Under a food machine, a sliding plate hangs from oiled rails. This part closes the space below, catches the oil and keeps floor dirt out. Origin: the plate's front inner corner at home, at the height of the rail bed's underside; x inward, y rearward, z up.

- The plate comes in from the outer side (negative x). It covers y 0 to 227 and travels 330 mm rearward.
- Its underside is at z −44. Inside x −240, screw heads hang to z −49, no farther out than x −236.
- A nut bracket on the plate's front edge reaches y −18 with its screws, at x −58 to −2. The rail carriages on the plate reach y 239. Both travel with it.
- Two stops for the plate hang from the bed to z −48: one at x −138 to −112, y −26 to 0, the other at x −43 to −17, y 557 to 583.
- The bed offers M4 threads at (18, 45), (18, 305), (18, 505), (−140, −40) and (−140, 598).
- Room: x −240 to 38, y −80 to 590, and inside x −190 to y 620 close under the bed. Above z −11.5 the machine's side panel narrows it to x −238.5. The floor is at z −65.
- It comes off for cleaning and carries only itself and the oil.
- 200 a year.

With no load but oil, 1 mm sheet is enough. It is 304, laser cut and bent into a tray of 245 × 616 mm, with its corners welded so that oil stays in.

The plate decides the walls. On the outer side it has to pass over, so that wall is only a 7.5 mm lip, 2 mm under the plate. The inner wall and both ends rise to the bed. The ends stand at least 28 mm from the plate at either end of its travel, but only 10 mm from the bracket's screws in front and 17 mm from the carriages behind. They clear the stops by 2 and 3 mm. Fingers can be crushed there: they reach in over the lip, and the plate closes right up to its stops. The pan cannot shut that side, so the opening needs a crush warning before the machine is used, and the mains plug is pulled before anyone reaches in or takes the pan off.

The floor's upper face is at z −52.5, which leaves 3.5 mm under the screw heads and about 12 mm to the ground.

A flange along the inner wall takes three M4 screws, and a 60 mm tab at each end takes one more. All five go in from below, so with the machine raised the pan drops off without touching the rails.

The model, in CadQuery:

```python
"""Axis pan. Closes the space under the rails underneath and at both ends; with its corners welded it catches the rails' oil. The sliding plate passes over its low outer lip.
The brief's origin lies at (-100, 85, 65.5) here; the axes point the same way."""

import math
import cadquery as cq

SIDES = (-1, 1)
CLEAR = {3: 3.4, 4: 4.5, 5: 5.5, 6: 6.6, 8: 9}

SILL_Z = 77  # underside of the frame
BED_T = 11
SLIDE_T = 14
SHIM_T = 0.5  # a peel shim at each screw levels the bed on the welded tubes
BLOCK_H = 30
APPROACH_BED_Z = SILL_Z - SHIM_T - BED_T
FOOT_Z = APPROACH_BED_Z - BLOCK_H - SLIDE_T
PAN_X, PAN_Y, PAN_Z, PAN_T, PAN_TAB = (-338, -93), (56, 672), 12, 1, (-270, -210)
PAN_SCREWS = [(PAN_X[1] + 11, y) for y in (130, 390, 590)] + [(sum(PAN_TAB) / 2, PAN_Y[0] - 11), (sum(PAN_TAB) / 2, PAN_Y[1] + 11)]

INNER_R = PAN_T
OUTER_R = INNER_R + PAN_T
SEAM = PAN_T + 0.15  # from a sharp corner to the wall's end, leaving a seam to weld


def sheet(xs, ys, zs):
    """A flat piece between two limits along each axis."""
    centre = tuple(sum(limits) / 2 for limits in (xs, ys, zs))
    size = [abs(b - a) for a, b in (xs, ys, zs)]
    return cq.Workplane("XY", origin=centre).box(*size)


def bend(plane, centre, across, up, length):
    """A quarter bend about centre, toward the given signs of the plane's axes."""
    u, v = centre
    k = math.sqrt(0.5)
    return (
        plane.moveTo(u + across * OUTER_R, v)
        .threePointArc((u + across * OUTER_R * k, v + up * OUTER_R * k), (u, v + up * OUTER_R))
        .lineTo(u, v + up * INNER_R)
        .threePointArc((u + across * INNER_R * k, v + up * INNER_R * k), (u + across * INNER_R, v))
        .close()
        .extrude(length)
    )


(x0, x1), (y0, y1), z, top = PAN_X, PAN_Y, PAN_Z, APPROACH_BED_Z - PAN_T
base_x = (x0 + OUTER_R, x1 - OUTER_R)
base_y = (y0 + OUTER_R, y1 - OUTER_R)
wall_z = (z + OUTER_R, top - INNER_R)
side_tab = (y0 + 50, y1 - 60)

pan = sheet(base_x, base_y, (z, z + PAN_T))

# ends, each with a tab turned outward
for s, y in zip(SIDES, PAN_Y):
    pan = (
        pan.union(bend(cq.Workplane("YZ").workplane(offset=base_x[0]), (y - s * OUTER_R, wall_z[0]), s, -1, base_x[1] - base_x[0]))
        .union(sheet((x0 + SEAM, x1 - SEAM), (y, y - s * PAN_T), wall_z))
        .union(bend(cq.Workplane("YZ").workplane(offset=PAN_TAB[0]), (y + s * INNER_R, wall_z[1]), -s, 1, PAN_TAB[1] - PAN_TAB[0]))
        .union(sheet(PAN_TAB, (y + s * INNER_R, y + s * 18), (top, top + PAN_T)))
    )

# sides: the low outer lip and the high inner wall
for s, x, high in zip(SIDES, PAN_X, (FOOT_Z - 2, wall_z[1])):
    pan = (
        pan.union(bend(cq.Workplane("XZ").workplane(offset=-base_y[1]), (x - s * OUTER_R, wall_z[0]), s, -1, base_y[1] - base_y[0]))
        .union(sheet((x, x - s * PAN_T), (y0 + SEAM, y1 - SEAM), (wall_z[0], high)))
    )

# long tab on the inner wall
pan = (
    pan.union(bend(cq.Workplane("XZ").workplane(offset=-side_tab[1]), (x1 + INNER_R, wall_z[1]), -1, 1, side_tab[1] - side_tab[0]))
    .union(sheet((x1 + INNER_R, x1 + 18), side_tab, (top, top + PAN_T)))
)

pan = pan.cut(
    cq.Workplane("XY", origin=(0, 0, top)).pushPoints(PAN_SCREWS).circle(CLEAR[4] / 2).extrude(PAN_T)
)

result = pan
```
